This part carries a satellite antenna on top of a garden robot and closes its housing from below. Datum: the antenna's axis, and the flat seat on the robot's cover as z 0.

- The cover is 3.5 mm thick, with a 14 mm cable hole on the axis. Below it is a dry room; above it, rain and hose jets (IPX6). Fixings may come from the dry side only.
- A trim panel lies round the seat: hole 92.6 mm across, top at z 4.5.
- Antenna: round board, 116 mm across and 1.6 mm thick, with three 3.8 mm holes on a 100 mm circle; a receiver, 44 mm square, hangs 6 mm below it. Total 0.2 kg.
- A dome, 142 mm outside and 137 mm inside, comes down to z 23.5 and must be centred and joined for good.
- Full sun. 60,000 a year.

Water must not reach the cable hole, so the seal comes first. A groove in the foot, 1.5 mm deep, takes an 80 x 2 mm O-ring and squeezes it by a quarter. Six screw bosses stand on a 70 mm circle just inside it. They are 35 mm apart, so the foot is pressed down all round, and the screw holes lie on the dry side of the ring.

From a 92 mm spigot, which fits the panel's hole, the outline only widens upward to the rim. The part therefore draws from a simple two-part mould, parted at the rim. It is ASA, for the sun.

Three more bosses hold the antenna board 20.5 mm above the seat. That holds the receiver 1.5 mm higher than the tops of the screw bosses. An upstand on the rim, 3 mm high and 136.7 mm across, centres the dome, and the flat shelf outside it is the face for welding.

CAD program (build123d, mm):

```python
"""Antenna base. Its axis is z; the seat on the cover, the brief's z 0, lies at z 195.5 here."""

import math
from build123d import *

WALL = 3  # the foot
THIN = 2.5  # the walls above the foot
SMALL_PILOT = 2.8
SMALL_BOSS = 7.5
REAR_Z = 200
REAR_PANEL_Z = 195.5
PUCK_R = 71
PUCK_RIM = 219
PUCK_FOOT_R = 57
PUCK_SPIGOT_R, PUCK_SCREW_R, MODULE_SCREW_R, MODULE_Z = 46, 35, 50, 216
PUCK_SCREWS = 6  # close inside the O-ring, so that it is squeezed all round


def tan(degrees):
    return math.tan(math.radians(degrees))


def turns(corners):
    """Each corner with its radius, and the directions in which the outline comes and goes."""
    points = [Vector(c[0], c[1]) for c in corners]
    for k, c in enumerate(corners):
        yield points[k], c[2] if len(c) > 2 else 0, (points[k] - points[k - 1]).normalized(), (points[(k + 1) % len(points)] - points[k]).normalized()


def rim_edges(corners, z):
    arcs = []
    for p, r, come, go in turns(corners):
        p, half = p + Vector(0, 0, z), math.acos(max(-1, min(1, come.dot(go)))) / 2
        arcs.append((p - come * r * math.tan(half), p + (go - come).normalized() * r * (1 / math.cos(half) - 1), p + go * r * math.tan(half)) if r else (p,))
    edges = []
    for arc, following in zip(arcs, arcs[1:] + arcs[:1]):
        if len(arc) == 3:
            edges.append(Edge.make_three_point_arc(*arc))
        edges.append(Edge.make_line(arc[-1], following[0]))
    return edges


def outline(corners, z=0):
    return Wire(rim_edges(corners, z))


def turned(*profile):
    """A body of revolution about z from corners (r, z, radius)."""
    return Solid.revolve(Plane.XZ * Face(outline(profile)), 360, Axis.Z)


def peg(d, z0, z1, draft=0.6):
    """A round boss or hole of diameter d at z0 that narrows toward z1."""
    return turned((0, z0), (d / 2, z0), (d / 2 - tan(draft) * abs(z1 - z0), z1), (0, z1))


def tube(d, bore, z0, z1, draft=0.6):
    """A boss whose free end, at z0, has this diameter and bore."""
    grow = tan(draft) * abs(z1 - z0)
    return turned((bore / 2, z0), (d / 2, z0), (d / 2 + grow, z1), (bore / 2 - grow, z1))


foot, r = REAR_PANEL_Z, PUCK_SPIGOT_R
with BuildPart() as base:
    add(turned((6.9, foot), (r - 0.3, foot), (r, REAR_Z), (PUCK_FOOT_R, REAR_Z), (PUCK_FOOT_R + 4, PUCK_RIM - THIN), (PUCK_R - 1.02, PUCK_RIM - THIN + 1), (PUCK_R - 1, PUCK_RIM),
               (PUCK_R - THIN - 0.15, PUCK_RIM), (PUCK_R - THIN - 0.25, PUCK_RIM + 3), (PUCK_R - 2 * THIN, PUCK_RIM + 3), (PUCK_R - 2 * THIN - 0.1, PUCK_RIM), (PUCK_FOOT_R + 2, PUCK_RIM),
               (PUCK_FOOT_R - 2, REAR_Z + THIN), (r - THIN, REAR_Z + THIN), (r - THIN - 0.2, foot + WALL), (7, foot + WALL)))
    add(turned((39.9, foot - 1), (42.9, foot - 1), (42.8, foot + 1.5), (40, foot + 1.5)), mode=Mode.SUBTRACT)  # for the O-ring
    with PolarLocations(PUCK_SCREW_R, PUCK_SCREWS):
        add(peg(SMALL_BOSS + 0.3, foot + 1, foot + 13))
        add(peg(SMALL_PILOT, foot, foot + 11), mode=Mode.SUBTRACT)
    with PolarLocations(MODULE_SCREW_R, 3, 60):
        add(tube(SMALL_BOSS, SMALL_PILOT, MODULE_Z, REAR_Z + THIN))

result = base.part
```
